- Holds one gearmotor down on a 1 mm steel plate. Datum: z = 0 on the plate, x = 0 on its screw holes, +x toward the wheel.
- Plate: 2.4 mm holes at y = ±9.3 and 1.6 mm holes at y = ±12.3. Its edge is at x = 7.3.
- Motor: a 12 mm round can with flats 10 mm apart, lying on one flat, axis at z = 5, from x = -6.7 to 7.0.
- Gearbox rear plate: 12 × 10 mm, from x = 7.0 to 7.7. Ahead of it are a 3 mm post at y = 4.3, z = 8.3 and a 5.6 mm gear at y = -3, z = 7.
- Tyre at x = 10.8; nothing above z = 14.
- Loads: 0.12 N m about the axis, 16 N along it when a wheel is pushed on, and 12.5 N toward the plate at x = 20.
- Axle square within 0.5°, without a jig. Motors must be replaceable.
- 12,000 a year; moulds have no side cores.

The bracket must clamp, locate and release a smooth can. At 12,000 a year a mould pays, and acetal is tough and springy enough for a clamp. The seat opens toward the plate and the nut pockets away from it, so a plain core and cavity form them.

Two 1 mm ribs with the can's 6 mm radius press on its round shoulders. Walls and roof stay clear. Heels at the ear tips carry the bracket, and a 0.4 mm gap between them lets two M2 screws set the clamp. Their nuts sit in hexagon pockets. The wheel load tips the motor over the plate's edge and lifts the rear rib with 12.5 × 12.7 / 10.9 = 15 N.

Acetal relaxes, so friction isn't trusted along the axle. The gearbox's rear plate lies in a 0.9 mm slot, between the front rib and a 0.8 mm lip arched over the post and gear.

Pegs of 1.5 mm, 24.6 mm apart, limit the angle to 0.1 / 24.6, or about 0.23°.

The model, in build123d:

```python
"""Motor bracket. z = 0 is the motor plate's face, x = 0 on the line of the screws; +x points to the wheel."""

from math import cos, radians, sin, sqrt, tan
from build123d import *

M2_HOLE = 2.4
GEARBOX_FACE_X = 31.7
BRACKET_WIDTH, BRACKET_HEIGHT = 14.4, 11.5
BRACKET_EDGE = 0.5
BRACKET_DRAFT = 0.5
BOLT_X, BOLT_SPAN = 15.7, 18.6
EAR_RADIUS, EAR_HEIGHT = 4.1, 3.4
CLAMP_GAP, HEEL_SPAN = 0.4, 22.6  # only a heel at each ear's tip stands on the plate; the gap between them stays open, so the screws set the clamp and can take it up
PEG_D = 1.5
PEG_SPAN = 24.6
PEG_LENGTH = 0.8
PEG_LEAD_IN = 0.3
CRADLE_RIB = 1  # two ribs with the can's own radius press on its round shoulders and centre it
WALL_PLAY, ROOF_PLAY, SEAT_CORNER = 0.25, 0.15, 0.4  # walls and roof stay clear of the motor
SLOT_PLAY = 0.1  # on each face of the gearbox's rear plate, which lies between the front rib and the lip
LIP = 0.8  # it keeps the motor from sliding out; the saddle runs 1.3 past the plate's edge to carry it
LIP_DEPTH, LIP_PLAY, LIP_LEAD_IN = 1.5, 0.2, 0.3
NUT_POCKET_FLATS, NUT_POCKET_DEPTH = 4.1, 1.4
MOTOR_WIDTH, MOTOR_FLATS = 12, 10
GEARBOX_LENGTH = 9
REAR_PLATE = 0.7
POST_X = 4.3
POST_Y = 3.3
POST_SHOULDER_D = 3  # the gearbox's post, which the lip is arched over
MODULE = 0.15
FIRST_WHEEL_TEETH = 36
PINION_TEETH, WHEEL_TEETH = 10, 38
PIN_ANGLE = 214
SLOT_BACK = GEARBOX_FACE_X - GEARBOX_LENGTH - BOLT_X - SLOT_PLAY
SLOT_FRONT = SLOT_BACK + REAR_PLATE + 2 * SLOT_PLAY
BRACKET_BACK, BRACKET_FRONT = -EAR_RADIUS, SLOT_FRONT + LIP
BRACKET_LENGTH = BRACKET_FRONT - BRACKET_BACK
POST_PLACES = [(POST_X, POST_Y), (-POST_X, -POST_Y)]
GEAR_CENTRES = MODULE * (PINION_TEETH + WHEEL_TEETH) / 2
FIRST_PIN = (GEAR_CENTRES * cos(radians(PIN_ANGLE)), -GEAR_CENTRES * sin(radians(PIN_ANGLE)))
ON_Z = (Align.CENTER, Align.CENTER, Align.MIN)
UNDER_Z = (Align.CENTER, Align.CENTER, Align.MAX)


def level(z):
    return Plane.XY.offset(z)


def bracket_body():
    """The ears and the saddle, solid."""
    with BuildPart() as saddle:
        with BuildSketch():
            with Locations((BRACKET_BACK + BRACKET_LENGTH / 2, 0)):
                Rectangle(BRACKET_LENGTH, BRACKET_WIDTH)
        extrude(amount=BRACKET_HEIGHT, taper=BRACKET_DRAFT)
        fillet(saddle.edges() - saddle.edges().group_by(Axis.Z)[0], BRACKET_EDGE)
    with BuildPart() as body:
        with BuildSketch():
            SlotCenterToCenter(BOLT_SPAN, 2 * EAR_RADIUS, rotation=90)
        extrude(amount=EAR_HEIGHT, taper=BRACKET_DRAFT)
        fillet(body.faces().sort_by(Axis.Z)[-1].edges(), BRACKET_EDGE)
        add(saddle.part)
    return body.part


def bracket_seat():
    """The room under the bracket. Two ribs cradle the can; the front rib and the lip hold the gearbox's rear plate between them."""
    radius, axle = MOTOR_WIDTH / 2, MOTOR_FLATS / 2
    half, roof, lip_z = radius + WALL_PLAY, MOTOR_FLATS + ROOF_PLAY, MOTOR_FLATS - LIP_DEPTH
    slope = tan(radians(BRACKET_DRAFT))
    foot = half + roof * slope
    with BuildPart() as seat:
        # The cradles' opening, which widens below the axle to lead the can in
        with BuildSketch(Plane.YZ.offset(SLOT_BACK)):
            with BuildLine():
                flank = Polyline((0, 0), (foot, 0), (radius, axle))
                arc = RadiusArc(flank @ 1, (sqrt(radius**2 - (roof - axle) ** 2), roof), -radius)
                Line(arc @ 1, (0, roof))
                mirror(about=Plane.YZ)
            make_face()
        extrude(amount=-BRACKET_LENGTH)
        # Cored out between the ribs, and the slot for the rear plate
        with BuildSketch(level(roof)):
            for start, end in ((BRACKET_BACK + CRADLE_RIB, SLOT_BACK - CRADLE_RIB), (SLOT_BACK, SLOT_FRONT)):
                with Locations(((start + end) / 2, 0)):
                    Rectangle(end - start, 2 * half)
        pockets = extrude(amount=-roof, taper=-BRACKET_DRAFT, mode=Mode.PRIVATE)
        for pocket in pockets.solids():
            add(pocket.fillet(SEAT_CORNER, pocket.edges().group_by(Axis.Z)[-1].filter_by(Axis.X)))
        # Under the lip, which is arched over the gearbox's post and its first wheel
        with BuildSketch(Plane.YZ.offset(SLOT_FRONT)):
            Trapezoid(2 * foot, lip_z, 90 - BRACKET_DRAFT, align=(Align.CENTER, Align.MIN))
            with Locations((0, axle)):
                with Locations(POST_PLACES[0]):
                    Circle(POST_SHOULDER_D / 2 + LIP_PLAY)
                with Locations(FIRST_PIN):
                    Circle(MODULE * (FIRST_WHEEL_TEETH + 2) / 2 + LIP_PLAY)
        extrude(amount=2 * LIP)
        with BuildSketch(Plane.XZ):
            with Locations((SLOT_FRONT, lip_z)):
                RegularPolygon(LIP_LEAD_IN, 4)
        extrude(amount=half, both=True)
        # The gap between the heels
        Box(2 * BRACKET_LENGTH, HEEL_SPAN, CLAMP_GAP, align=ON_Z)
    return seat.part


with BuildPart() as bracket:
    add(bracket_body())
    add(bracket_seat(), mode=Mode.SUBTRACT)
    # Nut pockets and screw holes
    with BuildSketch(level(EAR_HEIGHT - NUT_POCKET_DEPTH)):
        with GridLocations(0, BOLT_SPAN, 1, 2):
            RegularPolygon(NUT_POCKET_FLATS / 2, 6, major_radius=False)
    extrude(amount=NUT_POCKET_DEPTH, taper=-BRACKET_DRAFT, mode=Mode.SUBTRACT)
    with GridLocations(0, BOLT_SPAN, 1, 2):
        Hole(M2_HOLE / 2)
    # Pegs
    with GridLocations(0, PEG_SPAN, 1, 2):
        Cylinder(PEG_D / 2, PEG_LENGTH, align=UNDER_Z)
    chamfer(bracket.edges().group_by(Axis.Z)[0], PEG_LEAD_IN)

result = bracket.part
```
